Coarse litter thrown up by a sweeping roller lands in a bay that cleaners empty every shift, so the bay needs a drawer. It slides out to the left through the steel end plate. Datums are the bay's steel floor, its front wall and the inner face of the right end plate.

- Left end plate: its outer face is 456 mm from the right datum.
- Roof: 70 mm above the floor.
- Litter comes over a rubber-covered crest, 92 mm behind the front wall and about 39 mm high.
- The arm of a closed door passes 482 mm from the right datum.

It must hold at least 1 L below the crest, stay shut while driving, and open with one gloved hand. 2,000 a year.

An open box with thin walls, washed and dropped daily, suits moulded ABS: 2 mm walls with 1.5 degrees of draft.

It fills the bay, 458 mm long, 90.5 mm wide and 68 mm high. The rear wall is cut down to 36 mm above the floor over most of its length, just under the crest, so litter falls in and nothing catches on an edge. Below that sill it holds about 451 x 84 x 34 mm, or 1.3 L. The other walls stay high to stop what the roller throws.

A flat pull, 3 mm thick and 66 mm wide, stands 21 mm out from the rim at the left end, with a slot for the fingers. It ends at 479 mm, 3 mm short of the door's arm.

A magnet of 15 x 3 mm is glued into a pocket under the floor, near the pull. It grips the steel floor of the bay, so there is no catch to break.

The model, in OpenSCAD:

```openscad
// Litter tray. x runs to the left, y to the rear and z up. The right end plate's inner face lies at x = -226, the front wall's at y = -95.5, and the top of the bay's floor at z = 24.

$fn = 96;

SHEET = 3;

DECK_X = 226;
DECK_FLOOR = 24;
SILL_Z = 60;
TRAY_X = [-DECK_X + 0.1, DECK_X + 6];
TRAY_Y = [-94, -3.5];
TRAY_Z = [DECK_FLOOR + 0.2, 92];
TRAY_WALL = 2;
TRAY_R = 6;
TRAY_DRAFT = 1.5;
middle = (TRAY_Y[0] + TRAY_Y[1]) / 2;
TRAY_MAGNET = [205, middle, TRAY_Z[0] + 0.2];  // it holds the tray to the bay's steel floor
MAGNET_D = 15;


// A cylinder that stands on the origin; with draft it narrows toward its tip.
module peg(d, length, draft = 0) {
    cylinder(h = length, r1 = d / 2, r2 = d / 2 - length * tan(draft));
}

// A rounded rectangle between two limits on each axis.
module rounded(x, y, r) {
    offset(r = r)
        translate([x[0] + r, y[0] + r])
            square([x[1] - x[0] - 2 * r, y[1] - y[0] - 2 * r]);
}

// The tray's drafted block between two heights, set in all round. It is true to size at the rim, and narrows downward.
module drafted(z, inset = 0) {
    r = [for (h = z) TRAY_R - inset - (TRAY_Z[1] - h) * tan(TRAY_DRAFT)];
    hull()
        for (x = [TRAY_X[0] + TRAY_R, TRAY_X[1] - TRAY_R], y = [TRAY_Y[0] + TRAY_R, TRAY_Y[1] - TRAY_R])
            translate([x, y, z[0]])
                cylinder(h = z[1] - z[0], r1 = r[0], r2 = r[1]);
}

module skin() {
    difference() {
        union() {
            drafted(TRAY_Z);
            // the pull
            translate([0, 0, TRAY_Z[1] - SHEET])
                linear_extrude(SHEET)
                    rounded([TRAY_X[1] - 5, TRAY_X[1] + 21], [middle - 33, middle + 33], 8);
        }
        translate(TRAY_MAGNET - [0, 0, 1])
            peg(MAGNET_D + 0.2, 4);
    }
}

module room() {
    difference() {
        drafted([TRAY_Z[0] + TRAY_WALL, TRAY_Z[1] + 1], TRAY_WALL);
        translate(TRAY_MAGNET)
            peg(MAGNET_D + 4.5, 5, 3);
    }
}

// The opening in the rear wall, down to the sill.
module rear_opening() {
    translate([0, TRAY_Y[1] + 3, 0])
        rotate([90, 0, 0])
            linear_extrude(11)
                offset(r = 8) offset(delta = -8)
                    polygon([[-214, SILL_Z], [214, SILL_Z], [218, 110], [-218, 110]]);
}

// The finger slot through the pull.
module pull_slot() {
    translate([0, 0, TRAY_Z[1] - 4])
        linear_extrude(5)
            rounded([TRAY_X[1] + 1, TRAY_X[1] + 15], [middle - 25, middle + 25], 6);
}

// The litter tray: its rear wall ends just under the crest, and it holds 1.3 litres up to there.
module litter_tray() {
    difference() {
        skin();
        room();
        rear_opening();
        pull_slot();
    }
}

litter_tray();
```
